The length-adjustable steering link of a glass loader is made of two 60 x 60 x 4 mm tubes, with 8 mm outer corner radii, and a turnbuckle between them. This piece joins the inner end of one tube to the turnbuckle's plain round end, 24 mm in diameter, on the tube's centreline. It passes on 5.1 kN along the link, in pull or push, and 200 a year are needed.

A round bar can't be welded to the open end of a square tube, so a plate has to bridge the two. It is S355 like its neighbours and weldable to both.

The outline repeats the tube's 60 x 60 mm with 8 mm corners, so the edges line up by eye and by finger when it is tacked on.

The bar passes through a central 24.2 mm hole. That centres it on the tube and lets it be welded round its edge. At 10 mm thick, the plate carries 5.1 kN round the bar at 5100 / (3.14 x 24 x 10) = 7 MPa in shear. The thickness also guides the bar over 10 mm, but that only roughly squares it: the hole's 0.2 mm of play lets it lean by 0.2 / 10, or 1.1 degrees, which is 2 mm in every 100. So turnbuckle and tubes are clamped in line before they are tacked.

Outline and hole come off the laser in one cut, with no machining after.

The part in CadQuery (millimetres):

```python
"""Idle link cap."""

import cadquery as cq

IDLE_LINK = (60, 60, 4)
PLATE_T = 10
WELD_GAP = 0.2
ADJUSTER_D = 24

result = (
    cq.Workplane("XZ")
    .rect(*IDLE_LINK[:2])
    .extrude(PLATE_T / 2, both=True)
    .edges("|Y")
    .fillet(2 * IDLE_LINK[2])
    .cut(cq.Workplane("XZ").circle((ADJUSTER_D + WELD_GAP) / 2).extrude(PLATE_T / 2, both=True))
)
```
